- One of two parallel rods that carry the tooling of an air cylinder; stroke 100 mm.
- Datum: the end held in the yoke plate.
- Yoke: 8.2 mm socket, 1 mm deep. An M4 screw reaches 7.9 mm into the rod and is tightened to 3 N m.
- Two ball bushings for an 8 mm shaft, centres 24 mm apart. At full stroke the front centre lies 114.5 mm from the datum, and the rearmost balls run at 146 mm.
- The balls must never run off the rod.
- Load on each rod: 11 N across, 31.5 mm beyond the datum. It may sag 0.5 mm there.
- Room: up to 168 mm from the datum.
- Lip seals wipe the rod; life 5 million double strokes.
- 6,000 a year.

Balls run directly on this rod, so it is cut from induction-hardened shaft, bought ground to 8 mm g6. Only the ends are turned, and the running surface stays as supplied.

The 8 mm diameter holds the sag. The load hangs 146 mm beyond the front bushing, so the rod bends 11 × 146² × 170 / (3 × 206,000 × 201) = 0.32 mm. Ball play comes on top and needs testing.

Its length is 148.5 mm. Less the 0.5 mm chamfer, the full diameter ends at 148 mm, 2 mm past the last balls at full stroke. The chamfers also help the rod into the bushings without hurting the seal lips.

One end is tapped M4, 9.6 mm deep, with a drilling to 12 mm. The screw uses 7.9 mm of it and cannot bottom.

The part in CadQuery (millimetres):

```python
"""Guide rod. Origin: the end that sits in the yoke."""

from math import radians, tan
import cadquery as cq

LENGTH = 136
THREADS = {3: (0.5, 2.5, 3.2), 4: (0.7, 3.3, 4.4), 5: (0.8, 4.2, 5.5)}
DRILL_POINT = 118
GUIDE_D, GUIDE_OUT, GUIDE_CHAMFER = 8, 6, 0.5  # hardened shaft, ground g6 as sold
GUIDE_SCREW = 4
YOKE_GAP = 3
GUIDE_SOCKET = 3.5
ROD_THREAD_DEPTH, ROD_DRILL_DEPTH = 9.6, 12
YOKE_Y = LENGTH + YOKE_GAP
GUIDE_L = YOKE_Y + GUIDE_SOCKET + GUIDE_OUT


def round_hole(steps):
    """The room of a hole that runs from z = 0 down through (diameter, depth) corners."""
    corners = [(0, 0), *((d / 2, -depth) for d, depth in steps)]
    return cq.Workplane("XZ").polyline(corners).close().revolve(360, (0, 0), (0, 1))


def point_length(d):
    return d / 2 / tan(radians(DRILL_POINT / 2))


def tapped_hole(size, thread_depth, drill_depth):
    _, core, mouth = THREADS[size]
    return round_hole([(mouth, 0), (size, (mouth - size) / 2), (size, thread_depth), (core, thread_depth),
                       (core, drill_depth), (0, drill_depth + point_length(core))])


rod = (
    cq.Workplane("XY")
    .circle(GUIDE_D / 2)
    .extrude(-GUIDE_L)
    .edges("%CIRCLE")
    .chamfer(GUIDE_CHAMFER)
    .cut(tapped_hole(GUIDE_SCREW, ROD_THREAD_DEPTH, ROD_DRILL_DEPTH))
)

result = rod
```
